A gas-filled 24 kV circuit breaker has three poles, and the lower end of each needs a cap that stays gas-tight for life at 2 bar gauge yet is the place that bursts, downward and at about 9 bar, if an arc overheats the gas; 1,800 are needed a year. The pole's casing is cast epoxy with a 12 mm wall and a square-cut end, 190 × 110 mm outside with fully rounded ends. Measured along its length from the middle, a bag of drying agent, 80 × 50 mm, lies on the cap's inner face with its centre at +25 mm, and a steel plate lies 32 mm below the casing's end.

The cap is filled epoxy like the casing, so the two shrink and expand alike and can be glued. It is cast by pressure gelation. A skirt 10 mm high fits round the casing with 0.2 mm for the glue. As filled, the gas pushes with 0.2 MPa × 12,500 mm² = 2.5 kN; over 506 × 10 mm of glued skirt that is 0.5 MPa in shear.

The plate is 14 mm thick except for one round field, sunk from outside to 2 mm and just under 50 mm across. There the filling pressure gives 0.75 × 0.2 × 24.8² / 2² = 23 MPa. At 9 bar it would be 104 MPa, about what the resin can bear in bending, so the field breaks first; the true bursting pressure has to be tested.

The field's centre is at −45 mm, which leaves 5 mm between it and the drying bag. Below the cap 18 mm stays free for the gas to escape.

CAD program (FreeCAD, mm):

```python
"""Pole floor. The lower lid. Its thin field bursts at about 9 bar, and blows at the floor.
Drawn upside down: z = 0 is the casing's end, and +z points down, out of the pole; x runs along the length from the middle."""

import math
import FreeCAD as App
import Part
from FreeCAD import Vector

MEMBRANE_T = 2
POLE_SIZE = (190, 110)
POLE_MEMBRANE = (-45, 50)


def drafted_boss(point, way, d, length):
    return Part.makeCone(d / 2, d / 2 - length * math.tan(math.radians(1)), length, point, way)


POLE_LID_T = 14


def stadium(grow, z):
    r = POLE_SIZE[1] / 2 + grow
    x = (POLE_SIZE[0] - POLE_SIZE[1]) / 2
    a, b = Vector(-x, -r, z), Vector(x, -r, z)
    c, d = Vector(x, r, z), Vector(-x, r, z)
    return Part.Face(Part.Wire([
        Part.LineSegment(a, b).toShape(),
        Part.Arc(b, Vector(x + r, 0, z), c).toShape(),
        Part.LineSegment(c, d).toShape(),
        Part.Arc(d, Vector(-x - r, 0, z), a).toShape(),
    ]))


def make_pole_lid():
    lid = stadium(6, -10).extrude(Vector(0, 0, POLE_LID_T + 10))
    lid = lid.cut(stadium(0.2, -10).extrude(Vector(0, 0, 10)))
    top = [e for e in lid.Edges if e.CenterOfMass.z > POLE_LID_T - 0.01]
    return lid.makeFillet(8, top)


lid = make_pole_lid()
result = lid.cut(drafted_boss(Vector(POLE_MEMBRANE[0], 0, POLE_LID_T), Vector(0, 0, -1), POLE_MEMBRANE[1], POLE_LID_T - MEMBRANE_T))
Part.show(result)
```
